- The user sets a parts washer's flow with this knob, by covering the pump's intake slots.
- Datum: floor of a round recess in the pump's front, 49 mm across and 6 mm deep, and its axis.
- Slots: two opposite groups of three in the floor, between radii 10.5 and 16.7 mm, each 1.2 mm wide. The innermost run from -41 to 43 degrees, the others within that.
- Stops: two blocks on the floor, 2.5 mm high, radius 13 to 18.2 mm, at 135 to 145 and 315 to 325 degrees.
- Hub: bore 13.2 mm, outside 16 mm, from 3 mm above the floor to 5.2 mm below. A 16 x 1.5 rubber ring lies round it on the floor.
- Behind the hub, on its axis: a fixed boss 9.8 mm across, which reaches up to 5.2 mm below the floor, and three ribs round it, which reach up to 7.7 mm below the floor.
- Open, all slots are clear and liquid reaches them from the front. Closed, at most 1.5 L/min passes at 0.14 bar.
- Turned by wet fingers; stays where it is set.
- Oily, gritty cleaner up to 35 °C.
- 20,000 a year.

Two shutters slide on the recess's floor, where the pump's suction helps to seat them. Each spans 90 degrees, so the 10 degree stops leave 180 - 90 - 10 = 80 degrees of travel. Closed, they miss the last 6 degrees of the longest slots, 2.8 mm² in all. At 0.14 bar water moves at 5.3 m/s, so at most 5.3 x 2.8 x 0.06 = 0.9 L/min passes there. A 0.1 mm gap over the hub's end leaks too, so the closed flow is to be tested.

The disc is 44 mm across, which leaves a 2.5 mm ring gap for the liquid. Two finger recesses, up to 2.4 mm deep, lie over the shutters, because the disc alone is only 2.4 mm thick. The shutters' inner edges squeeze the rubber ring, which holds the setting.

I mould the dial in ABS, with two snap legs through the hub. They are 8.5 mm long and bend 0.4 mm, about 1.5 x 1.5 x 0.4 / 8.5² = 1.2% strain. Their barbs have sloped holding faces, which take up moulding scatter and keep the shutters down. Two slides free the barbs.

The model, in CadQuery:

```python
"""Flow dial, drawn open. z runs forward along the recess's axis, and the recess's floor lies at z = 24."""

from math import cos, radians, sin
import cadquery as cq

RECESS_Z = 24
HUB_R = 6.6
HOOK_Z = 18.8
SHUTTER_R = (9.25, 18.2)
DIAL_R, DIAL_Z, DIAL_T, SECTOR_R, SECTOR_ARC = 22, 29.5, 2.4, 16.8, 78
DIAL_EDGE_Z = DIAL_Z - DIAL_T + 0.35
DIAL_BARB_Z = HOOK_Z - 0.2  # the barbs' crests clear the hub's end, and their sloping faces hold the shutters on the ports


def turned(points, arc=360):
    """A closed (r, z) outline revolved about z."""
    return cq.Workplane("XZ").polyline(points).close().revolve(arc, (0, 0, 0), (0, 1, 0))


def frustum(r0, z0, r1, z1):
    return turned([(0, z0), (r0, z0), (r1, z1), (0, z1)])


def polar(r, angle):
    return r * cos(radians(angle)), r * sin(radians(angle))


def sector(r0, r1, a0, a1, z0, z1, taper=0):
    """Part of a ring, from z0 to z1; taper draws it in toward z1."""
    middle = (a0 + a1) / 2
    return (
        cq.Workplane("XY", origin=(0, 0, z0))
        .moveTo(*polar(r0, a0))
        .lineTo(*polar(r1, a0))
        .threePointArc(polar(r1, middle), polar(r1, a1))
        .lineTo(*polar(r0, a1))
        .threePointArc(polar(r0, middle), polar(r0, a0))
        .close()
        .extrude(z1 - z0, taper=taper)
    )


def make_flow_dial():
    back, hook = DIAL_Z - DIAL_T, HOOK_Z
    pocket = turned([(0, DIAL_Z), (SECTOR_R - 0.1, DIAL_Z - 2.4), (SECTOR_R, DIAL_Z)], SECTOR_ARC)
    pocket = pocket.rotate((0, 0, 0), (0, 0, 1), 90 - SECTOR_ARC / 2)

    leg = turned([(HUB_R - 1.7, back), (HUB_R - 0.1, back), (HUB_R - 0.1, hook + 0.05), (HUB_R + 0.4, DIAL_BARB_Z), (HUB_R + 0.4, DIAL_BARB_Z - 0.4),
                  (HUB_R - 0.15, hook - 2), (HUB_R - 1, hook - 2), (HUB_R - 1.2, back - 0.5)])
    leg = leg.intersect(
        cq.Workplane("XY", origin=(5, 0, hook - 3))
        .rect(10, 3.8)
        .workplane(offset=back - hook + 3)
        .rect(10, 4.1)
        .loft(ruled=True)
    )

    shutter = (
        sector(*SHUTTER_R, 45, 135, back + 0.5, RECESS_Z, 0.6)  # shutters: suction seats them on the ports, and they squeeze the friction ring
        .cut(sector(SHUTTER_R[0] + 1.5, SHUTTER_R[1] - 1.3, 53, 127, RECESS_Z, RECESS_Z + 1.6, 1))  # cored out to a rim
        .cut(frustum(SHUTTER_R[0] + 0.5, RECESS_Z, SHUTTER_R[0] - 0.1, RECESS_Z + 0.6))
    )

    dial = turned([(0, back), (HUB_R + 2.4, back), (DIAL_R, DIAL_EDGE_Z), (DIAL_R, DIAL_Z), (0, DIAL_Z)])
    dial = dial.faces(">Z").edges().fillet(0.8)
    for angle in (0, 180):
        turn = ((0, 0, 0), (0, 0, 1), angle)
        dial = dial.union(shutter.rotate(*turn)).union(leg.rotate(*turn)).cut(pocket.rotate(*turn))
    return dial


result = make_flow_dial()
```
